Someone standing behind a tow tractor lifts its coupling pin by this handle.

Datum: centre of the pin's top face; x toward the tractor, y to the left.
- The top face is 14 mm across and has an M8 thread. An eye bolt with a 20 mm collar and a 13 mm shank goes in there.
- The pin lifts 84 mm against a spring that reaches 120 N; the pin weighs about 12 N.
- A sensor lead 6 mm thick crosses 66 mm above the datum. It comes no nearer than x = 19 at y = 0, and runs off to the right. The lifted handle must pass it.
- A sheet guard stands round the pin, its open top edge at +8. Its left wall is 204 mm away.
- Gloved hand; outdoors never; one per tractor, 100 a year.

The handle is a strip of 4.76 mm S355 with two bends, clamped under the eye bolt through a 9 mm hole. The bolt still has about 8 mm of thread in the pin.

From the pin the strip runs left, then climbs 52 mm, so the grip lies well above the guard's edge and fingers fit under it. It ends 128 mm from the axis.

The lead decides the width. At the pin the strip is only 28 mm wide, so its edge at x = 14 passes the lead with 5 mm to spare when the pin is lifted. Further left, where no lead runs, it widens to 50 mm for the hand.

At full lift about 132 N act at the middle of the grip, 87 mm from the bolt's collar. That gives 11,500 N mm, or 109 MPa in the narrow root, a third of the yield strength.

The model, in build123d:

```python
"""Hitch handle."""

import math
from build123d import *

T2 = 1.9
T3 = 3.04
T5 = 4.76
T6 = 6.35
T8 = 7.94
T13 = 12.7
BEND = {T2: 2.5, T3: 3.5, T5: 5.5, T6: 8, T8: 10, T13: 22}
CLEARANCE = {3: 3.4, 4: 4.5, 5: 5.5, 6: 6.6, 8: 9, 10: 11, 12: 13.5, 16: 17.5}  # ISO 273, medium
CUT = Mode.SUBTRACT


def sin(degrees):
    return math.sin(math.radians(degrees))


def tan(degrees):
    return math.tan(math.radians(degrees))


def spots(place, points, z=0):
    """Places at (x, y) on the plane z of another place."""
    return [place * Pos(x, y, z) for x, y in points]


HANDLE_ROOT, HANDLE_FRONT, HANDLE_TAPER = 14, 36, 38  # its root is narrow, and rises clear of the switch's lead
VIEWS = {"x": Plane.YZ, "y": Plane.XZ, "z": Plane.XY}  # corners are (y, z), (x, z) and (x, y)


def outline(corners):
    """A sketch through corners (u, v) or (u, v, radius)."""
    ends = []
    for before, corner, after in zip([corners[-1], *corners], corners, [*corners[1:], corners[0]]):
        p = Vector(*corner[:2])
        if len(corner) < 3 or not corner[2]:
            ends.append((p, None, p))
            continue
        a, b = (Vector(*before[:2]) - p).normalized(), (Vector(*after[:2]) - p).normalized()
        half = a.get_angle(b) / 2
        ends.append((p + a * (corner[2] / tan(half)), p + (a + b).normalized() * (corner[2] / sin(half) - corner[2]), p + b * (corner[2] / tan(half))))
    with BuildSketch() as sketch:
        with BuildLine():
            for (start, middle, end), following in zip(ends, [*ends[1:], ends[0]]):
                if middle is not None:
                    ThreePointArc(start, middle, end)
                if (following[0] - end).length > 1e-5:
                    Line(end, following[0])
        make_face()
    return sketch.sketch


def shifted(corners, by, closed=True):
    """The corners moved to the left of their path; radii follow."""
    moved = []
    for k, corner in enumerate(corners):
        p = Vector(*corner[:2])
        a = (p - Vector(*corners[k - 1][:2])).normalized() if closed or k else None
        b = (Vector(*corners[(k + 1) % len(corners)][:2]) - p).normalized() if closed or k < len(corners) - 1 else None
        a, b = (b if a is None else a), (a if b is None else b)
        q = p + Vector(-a.Y - b.Y, a.X + b.X) * (by / (1 + a.dot(b)))
        radius = corner[2] if len(corner) > 2 else 0
        moved.append((q.X, q.Y, radius and max(radius - by * math.copysign(1, a.cross(b).Z), 0.5)))
    return moved


def prism(view, corners, start, end, mode=Mode.ADD):
    """Extrudes an outline along x, y, z or a plane's normal, from start to end."""
    plane, low = VIEWS[view] if isinstance(view, str) else view, -max(start, end) if view == "y" else min(start, end)
    extrude(plane.offset(low) * outline(corners), abs(end - start), dir=plane.z_dir, mode=mode)


def rods(view, centres, d, start, end, mode=Mode.ADD):
    """Round bars, or holes, at centres in that view."""
    plane, middle = VIEWS[view] if isinstance(view, str) else view, (start + end) / (-2 if view == "y" else 2)
    with Locations(*spots(plane.location, centres, middle)):
        Cylinder(d / 2, abs(end - start), mode=mode)


def bent(path, t):
    """The path of one face of a bent sheet, with its radii. The metal lies to its left, or to its right if t is negative; a third number is an inside radius."""
    face = [path[0]]
    for a, b, c in zip(path, path[1:], path[2:]):
        turn = (b[0] - a[0]) * (c[1] - b[1]) - (b[1] - a[1]) * (c[0] - b[0])
        face.append((*b[:2], (b[2] if len(b) > 2 else BEND[abs(t)]) + abs(t) * (turn * t > 0)))
    return [*face, path[-1]]


def fold(view, path, t, start, end):
    """Extrudes the section of a bent sheet."""
    face = bent(path, t)
    prism(view, [*face, *reversed(shifted(face, t, closed=False))], start, end)


with BuildPart() as part:
    fold("x", [(-HANDLE_ROOT, 0), (46, 0), (66, 52), (128, 52)], T5, -HANDLE_ROOT, HANDLE_FRONT)
    prism("z", [(HANDLE_ROOT, -HANDLE_ROOT), (HANDLE_FRONT, -HANDLE_ROOT), (HANDLE_FRONT, HANDLE_TAPER), (HANDLE_ROOT, HANDLE_ROOT, 10)], 0, T5, CUT)
    rods("z", [(0, 0)], CLEARANCE[8], 0, T5, CUT)

result = part.part
```
